- Purpose: tie the central beam of a solar cleaning robot to an upright cross bracket above it, about two fifths of the way along the span.
- Datum: the beam's top face and the bracket's rear face, which stand square to each other.
- Beam: 70 mm wide; two M5 threads, 23 mm behind the bracket's face, 22 mm either side of the middle.
- Bracket: 3 mm sheet with clearance holes for M5, 35 mm up and 26 mm either side. The screws are driven from its front.
- The bracket's top flange reaches back over this part: underside 54 mm up, inside bend radius 4 mm.
- Load: up to 300 N vertically, one carrying hand's pull.
- Dust and rain; 300 pieces a year.

Two faces at right angles call for an angle. I cut it from 3 mm 5052 and bend it once; extruded angle would need the same holes and more sawing.

The 300 N acts between the foot's screws and the upright, about 21.5 mm apart. Beside the upper screw holes 57 mm of width is left, so even there it is at most 300 x 21.5 / 86 mm³ = 75 MPa, which 3 mm sheet carries easily.

The upright is 47 mm high. It leaves 12 mm above the bracket screws' centres and stops 3 mm short of the bracket's inside bend, so the two faces lie flat together. The foot runs 37 mm back, 14 mm past its screws.

The bracket's screws come from the front, and a loose nut would be awkward to hold behind the upright, under the bracket's flange. It therefore has pressed-in M5 nuts in 6.4 mm holes. The foot has plain 5.5 mm holes. Tumbling breaks the edges before anodising.

The model, in build123d:

```python
"""Saddle. The beam's top face is at z = 211 and the bracket's rear face at y = 3; y runs back."""

from build123d import *

UP = (0, 0, 1)
RIGHT = (1, 0, 0)
FORE = (0, -1, 0)
AFT = (0, 1, 0)
SIDES = (-1, 1)
BRACKET = 3
THICK_R = 4
CLEAR = {3: 3.4, 4: 4.5, 5: 5.5, 6: 6.6, 8: 9}
CLINCH = {4: (5.4, 7.9, 2), 5: (6.4, 8.7, 2)}  # hole, body, height
BEAM_TOP = 211
SADDLE_W, SADDLE_TOP, SADDLE_L, SADDLE_BOLT = 72, 258, 40, (26, 246)
SPLICE_X = 22
SPLICE_YS = (-14, 26)


def at(x, y, z, way=UP, spin=0):
    """A place whose z axis points that way."""
    return Plane((x, y, z), x_dir=AFT if way[0] else RIGHT, z_dir=way).location * Rot(0, 0, spin)


def outline(points, radii=()):
    """A polygon with some corners rounded: radii lists (corner, radius)."""
    with BuildSketch(mode=Mode.PRIVATE) as shape:
        Polygon(*points, align=None)
        for corner, radius in radii:
            fillet(shape.vertices().sort_by_distance((*corner, 0))[0], radius)
    return shape.sketch


def folded(points, t, r):
    """The section of a folded sheet: one face runs through the points, and the metal lies to their left."""
    face = [Vector(*p) for p in points]
    ways = [(b - a).normalized() for a, b in zip(face, face[1:])]
    lefts = [Vector(-w.Y, w.X) for w in (ways[0], *ways, ways[-1])]
    back = [p + (a + b) * (t / (1 + a.dot(b))) for p, a, b in zip(face, lefts, lefts[1:])]
    radii = []
    for p, q, a, b in zip(face[1:], back[1:], ways, ways[1:]):
        outer, inner = (p, q) if a.cross(b).Z > 0 else (q, p)
        radii += [((outer.X, outer.Y), r + t), ((inner.X, inner.Y), r)]
    return outline([(p.X, p.Y) for p in face + back[::-1]], radii)


def holes(places, d, depth=None):
    with Locations(*places):
        Hole(d / 2, depth)


with BuildPart() as saddle:
    extrude(Plane.YZ * folded([(BRACKET, SADDLE_TOP), (BRACKET, BEAM_TOP), (SADDLE_L, BEAM_TOP)], BRACKET, THICK_R), amount=SADDLE_W / 2 - 1, both=True)
    holes([at(s * SADDLE_BOLT[0], BRACKET, SADDLE_BOLT[1], FORE) for s in SIDES], CLINCH[5][0])
    holes([at(s * SPLICE_X, SPLICE_YS[1], BEAM_TOP) for s in SIDES], CLEAR[5])

result = saddle.part
```
